Each sample unit of a laboratory instrument has two of these posts, 4,800 a year in all, which hold its lid down against 100 N each and carry that pull straight into a metal heat sink. Measured along the post from the top face of a plastic frame, the frame's 8 mm bore runs from 0 to -14.5 mm, the sink's face lies at -22 mm with an M4 x 16 screw coming up through its 8 mm base, and nothing may stand above 16 mm. From above comes a spring-loaded steel hook, 2 mm thick with a 60 degree ramp, which must be pushed aside and then snap in on one side, its upper edge at 6.9 mm and its tip 3.7 mm from the axis.

The hook pulls on one side only, so the neck bends as well as stretches. At 6 mm diameter, 100 N acting about 4.9 mm off the axis gives 485/21 = 23 MPa, plus 3.5 MPa of tension. That is low for 303 stainless, which turns well and resists spills.

The head is 12 mm across. Its cone rises at 60 degrees like the hook's ramp, so the hook slides aside, and the hook then has 2.3 mm of hold under the rim. The rim's underside is at 7.5 mm, which gives the hook 0.6 mm of play to snap in.

An 11 mm collar rests on the frame and sets the height. Below it a knurled length, 0.04 mm oversize on the radius, grips the bore. The shank ends on the sink's face with an M4 thread 10 mm deep; the screw engages 8 mm of it, so the pull bypasses the plastic.

The part in CadQuery (millimetres):

```python
"""Catch post. The top face of the plastic frame, from which heights are measured, lies at z = 160."""

import cadquery as cq

TOP_Z = 160
M4 = 4
M4_CORE = 3.3
TIGHT = 0.04  # on the radius of a knurled press seat
SINK_Z = 138
POST_D = 8
CATCH_Z = 167.5


def spun(points):
    """Revolves an outline of (radius, z) about the z axis."""
    return cq.Workplane("XZ").polyline(points).close().revolve(360, (0, 0), (0, 1))


def tapped_end(body, threaded, drilled):
    """A blind M4 hole in the lower end of a turned piece."""
    for d, depth in ((M4, threaded), (M4_CORE, drilled)):
        body = body.faces("<Z").workplane(origin=(0, 0, 0)).hole(d, depth)
    return body


POST_SHANK = [(0, SINK_Z), (3.6, SINK_Z), (3.9, SINK_Z + 0.3), (3.9, 145), (POST_D / 2 + TIGHT, 145.5), (POST_D / 2 + TIGHT, TOP_Z), (5.5, TOP_Z), (5.5, TOP_Z + 1)]
POST_HEAD, POST_HOLE = [(3, TOP_Z + 1), (3, CATCH_Z), (6, CATCH_Z), (6, CATCH_Z + 0.5), (2, CATCH_Z + 7.5), (0, CATCH_Z + 7.5)], (10, 11.5)

post = tapped_end(spun(POST_SHANK + POST_HEAD), *POST_HOLE)

result = post
```
